A grill's cooking grate is a row of 17 parallel M4 rods, held at both ends by a cross piece. Design the cross piece; one design should serve both ends.

- Rods: 14.5 mm pitch, in one plane, each clamped by nuts 7 mm across flats on both faces.
- At one end the middle rod runs on into a handle, which takes the outer nut's place. The handle is keyed by two 2.5 mm pins, 5.5 mm either side of that rod, in the rods' plane.
- Lifting the loaded grate by the handle puts 3.8 Nm on the cross piece at its middle. This twists it, and it must pass the moment on to the rods on either side.
- It sits beside food and is washed; no coating that can flake.
- 4,000 a year.

Flat bar shape is all that the rods ask for; the twist decides the thickness. If half of the 3.8 Nm goes each way, the 10.5 mm of metal beside a rod hole, two legs of 5.25 mm, sees about 1,900 / (10.5 × 2.5² × 0.25) = 116 MPa in 2.5 mm sheet. That is only just under the 120 MPa or so at which 304 stainless yields in shear. In 1.5 mm it would be about 290 MPa, far beyond what 304 bears.

So the strip is 304, 2.5 mm thick, 15 mm high and 244 mm long. It is laser cut and tumbled to round its edges, and stays bare because of the food. The 15 mm height leaves a full seat round each 7 mm nut, and the corners have a 4 mm radius.

There are 17 holes of 4.5 mm, which forgive small pitch errors when all the rods go in at once. Two more of 2.7 mm take the handle's pins. The far strip has them too, unused, so that there is only one piece to cut and stock.

The model, in CadQuery:

```python
"""Long strip. Both are alike; the near one takes the handle's pins."""

import cadquery as cq

BAR = 2.5  # grate strips, which the handle twists when a full grate is lifted
M4_CLEAR = 4.5
RODS = 17
ROD_PITCH = 14.5
STRIP_W = 15
STRIP_END = 6
STRIP_R = 4
PIN_PITCH = 11
PIN_CLEAR = 2.7


def make_strip(holes):
    return (
        cq.Workplane("XY")
        .box(
            (holes - 1) * ROD_PITCH + 2 * STRIP_END,
            STRIP_W,
            BAR,
            centered=(True, True, False),
        )
        .edges("|Z")
        .fillet(STRIP_R)
        .faces(">Z")
        .workplane(origin=(0, 0, 0))
        .rarray(ROD_PITCH, 1, holes, 1)
        .hole(M4_CLEAR)
    )


strip = (
    make_strip(RODS)
    .faces(">Z")
    .workplane(origin=(0, 0, 0))
    .rarray(PIN_PITCH, 1, 2, 1)
    .hole(PIN_CLEAR)
)

result = strip
```
